A wooden handle on a hand plane is drawn down on its iron body by a hidden tie, which this part provides.
- Body: blind M6 hole, threaded 9.5 mm deep, in line with the handle's bore.
- Handle: 7 mm bore, ending in a flat seat 70 mm from the mouth of the body's hole.
- Nut: stands on that seat, with a blind M6 thread 10.5 mm deep from its lower face.
- The user's push of 150 N adds about 140 N of pull to the tightening force.
- Wood shrinks: the nut must be able to follow it down by 2 mm without running out of thread.
- Dry indoor use, 10,000 a year.

The pull is small: 140 N on an M6 core is 7 MPa, so the tightening force matters more and plain C10C steel is enough. With a separate nut at the top the rod needs no head. It is cut from 6 mm wire, threaded at both ends and zinc plated, and passes the 7 mm bore with 0.5 mm all round.

Its length is 85 mm: 8 mm in the body, 70 mm up to the seat and 7 mm in the nut. Both engagements exceed one diameter and stay short of the threads' ends.

The upper thread is 12 mm long, so it starts 5 mm below the seat. When the wood shrinks by 2 mm, the nut still finds thread below it, and the rod's end still has 1.5 mm of nut thread left to enter.

The model, in CadQuery:

```python
"""Tote rod."""

import cadquery as cq

ROD_D = 6
ROD_IN = 8
NUT_IN = 7
TOTE_NUT = 70

result = (
    cq.Workplane("XY")
    .workplane(offset=-ROD_IN)
    .circle(ROD_D / 2)
    .extrude(ROD_IN + TOTE_NUT + NUT_IN)
)
```
